The drone's red top shell has a flat cheek on each side, and each needs a dark trim panel. The cheek slopes 35° down and outward. It measures 18 mm down the slope and 114 mm fore and aft. Take as datum the point on its upper edge that lies 59 mm from the front end and 55 mm from the rear. The panel must stay inside the cheek all round, because an overhanging edge would catch on sleeves and straps. It carries no load and sees rain, sun and −15 to 40 °C. The two cheeks are mirror images, and we want one stock item for both. We need 400 a year.

A flat panel without load needs no tool, so I cut it by laser from 1 mm acrylic sheet, which is dark right through and weathers well.

It is 88 mm long and 14 mm wide. It starts 2 mm below the cheek's upper edge and ends about 2 mm above the lower one, so no edge overhangs. Lengthways it runs from 36 mm ahead of the datum to 52 mm behind. Both ends taper, and the corners are rounded to 1 mm.

There are no holes, steps or bevels. Both faces are therefore alike, and the same panel turned over fits the other cheek. It is bonded over its whole back.

The part in CadQuery (millimetres):

```python
"""Shoulder insert."""

import cadquery as cq

INSERT_THICK = 1
INSERT = [(2, -36), (11, -30), (16, -4), (15, 40), (5, 52), (2, 52)]

result = (
    cq.Workplane("XY")
    .polyline(INSERT)
    .close()
    .extrude(INSERT_THICK)
    .edges("|Z")
    .fillet(1)
)
```
